We need the float of a 2.25 kg swimming robot, five a year. It must keep the boat up even when damaged. Take the middle of its axis as datum, X lengthwise and Z up.

- End caps: 110 mm outside, 104 mm bore, rim 3 mm deep, floor 2 mm thick. Length over both caps: 570 mm.
- Electronics box: 94 x 94 mm, centred, underside at z = 28. It has four feet, 8 mm across and 1.5 mm high, at x and y = ±30.
- Keel bar: 464 x 16 mm with round ends, from z = -29 to -44, with a 0.5 mm chamfer round its upper face. It can twist with 10 N m.
- Under the keel: a rail 512 x 40 x 5 mm, which may touch only the keel. Four 2.2 mm leads lie beside it, out to y = -25.4 and up to z = -42.4.

It lives in fresh water.

A hollow hull sinks when it leaks, so this one is solid: rigid closed-cell PVC foam at 150 kg/m³. Its 4.8 litres weigh about 0.72 kg and lift more than twice the boat. It is sawn from a block of bonded boards, turned between centres and milled, then sealed with epoxy and painted.

- Spigots of 103.6 mm leave 0.2 mm of glue inside the caps.
- The notch is 94.6 mm long. At z = 28 the round gives a deck 94.7 mm wide, so the whole box is supported. Seats 2 mm deep take its feet.
- The keel's groove is 0.2 mm larger all round, for glue. Its straight sides are 448 mm long and 13 mm deep, and bear on the keel over the 12.5 mm below its chamfer. They see 6 x 10000/(448 x 12.5²) = 0.86 MPa from the twist, which this foam bears.
- The channel, 516 x 52 mm, has its roof at z = -42. That is 2 mm above the rail, so the rail bears on the keel alone and the leads fit beside it.

CAD program (CadQuery, mm):

```python
"""Hull. A float of rigid closed-cell foam, as tank models are built: it has no room that could flood and no seam that must be tight."""

import math
import cadquery as cq

HULL_D, HULL_L = 110, 570  # the length is over the caps
HULL_R = HULL_D / 2
BOND = 0.2
CAP_L = 5
CAP_FLOOR, CAP_WALL = 2, 3
FLOAT_L, SPIGOT_L, SPIGOT_R = HULL_L - 2 * CAP_FLOOR, CAP_L - CAP_FLOOR + BOND, HULL_R - CAP_WALL - BOND
NOTCH_L, DECK_Z = 94.6, 28  # the box is let into the hull down to the deck
CHANNEL_L, CHANNEL_W, CHANNEL_R, CHANNEL_Z = 516, 52, 6.5, -42  # for the rail and the servo leads; CHANNEL_Z: its roof
KEEL_L, KEEL_W, KEEL_T, KEEL_Z = 464, 16, 15, -44  # KEEL_Z: the seat of the rail
FOOT_SEAT_D, FOOT_SEAT_H = 8.5, 2  # in the deck, for the feet of the box
CENTRE_HOLE = 3  # depth of the lathe's 60 degree centres, under the caps
BOX_FEET = 60


def square(pitch):
    return [(i * pitch / 2, j * pitch / 2) for i in (-1, 1) for j in (-1, 1)]


hull = (
    cq.Workplane("YZ")
    .circle(SPIGOT_R)  # spigots for the caps
    .extrude(FLOAT_L / 2, both=True)
    .union(cq.Workplane("YZ").circle(HULL_R).extrude(FLOAT_L / 2 - SPIGOT_L, both=True))
)

for side in (-1, 1):
    centre = cq.Solid.makeCone(
        CENTRE_HOLE * math.tan(math.radians(30)),
        0,
        CENTRE_HOLE,
        pnt=cq.Vector(side * FLOAT_L / 2, 0, 0),
        dir=cq.Vector(-side, 0, 0),
    )
    hull = hull.cut(cq.Workplane(obj=centre))

deck = cq.Workplane("XY", origin=(0, 0, DECK_Z))
notch = deck.box(NOTCH_L, HULL_D, HULL_R, centered=(True, True, False))  # notch for the box
foot_seats = deck.pushPoints(square(BOX_FEET)).circle(FOOT_SEAT_D / 2).extrude(-FOOT_SEAT_H)

channel = (
    cq.Workplane("XY", origin=(0, 0, CHANNEL_Z))
    .rect(CHANNEL_L, CHANNEL_W)
    .extrude(-HULL_R)
    .edges("|Z")
    .fillet(CHANNEL_R)
)

groove = (  # groove that locates the keel
    cq.Workplane("XY", origin=(0, 0, KEEL_Z + KEEL_T))
    .slot2D(KEEL_L + 2 * BOND, KEEL_W + 2 * BOND)
    .extrude(-KEEL_T)
)

hull = hull.cut(notch).cut(foot_seats).cut(channel).cut(groove)

result = hull
```
